Please draw the first double gear of a small servo. It takes the motor's drive and passes it on, turning freely on a fixed steel pin of 1.2 mm. Heights are from the thrust face it runs on, which is 2.4 mm across.

- Motor pinion: 9 teeth, module 0.2, 25 degrees, shift +0.6, tip 2.36 mm, up to 2.3 mm high; centre distance 5.62 mm; reduce by 5.33.
- Driven wheel: 40 teeth, module 0.25, 20 degrees, shift -1.05, tip 10.02 mm, from 1.35 to 2.55 mm high; centre distance 6.02 mm; reduce by 4.44.
- The driven wheel's shaft has a 2.1 mm collar up to 1.3 mm high, which must be cleared.
- The next gear on the pin starts at 2.95 mm.

It carries 5.1 mN m at worst and turns at about 4,100 rpm, greased, in air that may be damp. 200,000 are needed each year.

The ratios fix the teeth: 48 on the wheel and 9 on the pinion above it. The centre distances fix their shifts, -1.2 and +0.55. The wheel's tip is 9.66 mm across, which clears the collar by 6.02 - 1.05 - 4.83 = 0.14 mm.

The pinion's teeth carry 5.1/1.1 = 4.6 N, about 30 MPa at the root by estimate. Damp PA6 bears about 45, so plain nylon will do, injection moulded in one piece. The wheel is 0.9 mm wide and the whole gear 2.85 mm high, which leaves 0.05 mm of end play at each end.

The bore is 1.23 mm, for 0.03 mm of play on the pin, with a lead-in below. That leaves 0.31 mm of wall under the pinion's roots. The gate sits in a dimple 0.3 mm deep in the wheel's underside, outside the thrust face, so its stub can't rub. It lies opposite a pinion tooth, which puts the weld line through that tooth's thick middle and not through one of the pinion's roots.

The part in CadQuery (millimetres):

```python
"""First gear. Here z = 0 is the wheel's underside, 0.05 mm above the thrust face; DECK_TOP and WHEEL_Z are heights from the base of the servo."""

import cadquery as cq
from math import acos, cos, degrees, radians, sin, tan

LEAD_IN = 0.3
DECK_TOP = 16.0
# module, pressure_angle, teeth, shift, tip_d, foot_d
PINIONS = [(0.2, 25, 9, 0.6, 2.36, 1.61), (0.25, 20, 9, 0.55, 2.96, 2.1), (0.35, 25, 8, 0.5, 3.73, 2.52), (0.4, 25, 7, 0.3, 3.75, 2.49)]
WHEELS = [(0.2, 25, 48, -1.2, 9.66, 8.96), (0.25, 20, 40, -1.05, 10.02, 9.38), (0.35, 25, 27, -0.84, 9.65, 8.62), (0.4, 25, 23, -0.28, 9.79, 8.55)]
WHEEL_WIDTHS = [0.9, 1.2, 2.3, 3.5]
TOOTH_THINNING = 0.015
END_PLAY = 0.05
WHEEL_GAP = 0.4
DECK_GAP = 0.25
RUNNING_PLAY = 0.03
WHEEL_Z = [DECK_TOP + DECK_GAP + sum(WHEEL_WIDTHS[:k]) + k * WHEEL_GAP for k in range(4)]
PIN_D = 1.2
GATE_R, DIMPLE_D, DIMPLE_H = 2.4, 1.2, 0.3  # the gate's stub stays sunk in a dimple under the wheel


def polar(radius, angle):
    return cq.Vector(radius * cos(radians(angle)), radius * sin(radians(angle)), 0)


def gear_outline(gear, phase=0.0):
    """Involute teeth with full round roots. With phase 0 a tooth points along +x, with 0.5 a gap."""
    module, pressure_angle, teeth, shift, tip_d, foot_d = gear
    involute = lambda angle: tan(angle) - angle
    pressure, pitch = radians(pressure_angle), 360 / teeth
    base, tip, foot = module * teeth / 2 * cos(pressure), tip_d / 2, foot_d / 2
    thickness = radians(90) + 2 * shift * tan(pressure) - TOOTH_THINNING / module
    slope = lambda r: acos(min(base / r, 1))
    half = lambda r: degrees(thickness / teeth + involute(pressure) - involute(slope(r)))
    radii = [foot + (tip - foot) * (k / 6) ** 1.5 for k in range(7)]
    tooth = [
        cq.Edge.makeSpline([polar(r, -half(r)) for r in radii]),
        cq.Edge.makeThreePointArc(polar(tip, -half(tip)), polar(tip, 0), polar(tip, half(tip))),
        cq.Edge.makeSpline([polar(r, half(r)) for r in radii]),
        cq.Edge.makeTangentArc(polar(foot, half(foot)), polar(-1, half(foot) - degrees(slope(foot))), polar(foot, pitch - half(foot))),
    ]
    outline = cq.Wire.assembleEdges(
        [edge.rotate(cq.Vector(0, 0, 0), cq.Vector(0, 0, 1), (k + phase) * pitch) for k in range(teeth) for edge in tooth]
    )
    return cq.Workplane("XY").newObject([outline]).toPending()


stage = 0
top = WHEEL_Z[2]
shaft_d = PIN_D

height = top - END_PLAY - WHEEL_Z[stage]
wheel = gear_outline(WHEELS[stage], phase=0.5).extrude(WHEEL_WIDTHS[stage])
pinion = gear_outline(PINIONS[stage + 1]).extrude(height)
bore = cq.Workplane("XY").circle((shaft_d + RUNNING_PLAY) / 2).extrude(height)
lead_in = cq.Workplane(obj=cq.Solid.makeCone(shaft_d / 2 + LEAD_IN / 2, shaft_d / 2, LEAD_IN))
dimple = cq.Workplane("XY").center(-GATE_R, 0).circle(DIMPLE_D / 2).extrude(DIMPLE_H)

result = wheel.union(pinion).cut(bore).cut(lead_in).cut(dimple)
```
